- Purpose: plain bearing for a 35 mm bright steel shaft that swings 34 degrees and back for each sheet of glass.
- Nine of them stand in line over 3.8 m, in plates welded to a frame. The plates cannot be lined up exactly, and the shaft must still turn freely.
- Seat: a 41 mm bore in a 12.7 mm steel plate. The bush must stay put without screws.
- At one plate a 56 mm collar on the shaft runs against the bush and stops the shaft in one direction. All nine are to be alike.
- Load across the shaft: up to 4 kN at the plate with the collar, 2.1 kN at the others.
- Glass dust about; nobody will oil it.
- Needed: 540 a year.

Slow swinging, dust and no oiling call for a bearing that brings its own oil, so the bush is turned from oil-filled sintered bronze bar. The load is light for it: 4,000 / (35.5 x 15) = 7.5 N/mm² at the worst plate.

The outside is 41.09 mm, a press fit of 0.09 mm in the 41 mm seat. Pressing closes the bore by about 0.08 mm. The bore is turned to 35.5 mm, which leaves about 0.4 mm of play on the shaft. That is a lot for a bearing, but it lets nine bushes in a welded frame share one straight shaft, and the glass stops do not need a closer fit.

The body is 12 mm long, so it does not stand out of the 12.7 mm plate. A 48 mm flange, 3 mm thick, stops it when pressed in and gives the collar a bronze face to run on. The leading edge is chamfered to start the press fit.

CAD program (CadQuery, mm):

```python
"""Shaft bush."""

import cadquery as cq

SHAFT_D = 35
SHAFT_BUSH = 41


def half_section(*steps):
    """Half the section of a round piece about Z, from (diameter, z) corners."""
    return cq.Workplane("XZ").polyline([(d / 2, z) for d, z in steps]).close()


SHAFT_BUSH_SIZES = (SHAFT_D + 0.5, SHAFT_BUSH + 0.09, 12, 48, 3)


def flanged_bush(bore, outside, length, flange, thickness):
    """Its flange lies under z = 0."""
    return half_section(
        (bore, -thickness),
        (flange, -thickness),
        (flange, 0),
        (outside, 0),
        (outside, length - 0.6),
        (outside - 1.2, length),
        (bore + 1, length),
        (bore, length - 0.5),
    ).revolve(360, (0, 0, 0), (0, 1, 0))


result = flanged_bush(*SHAFT_BUSH_SIZES)
```
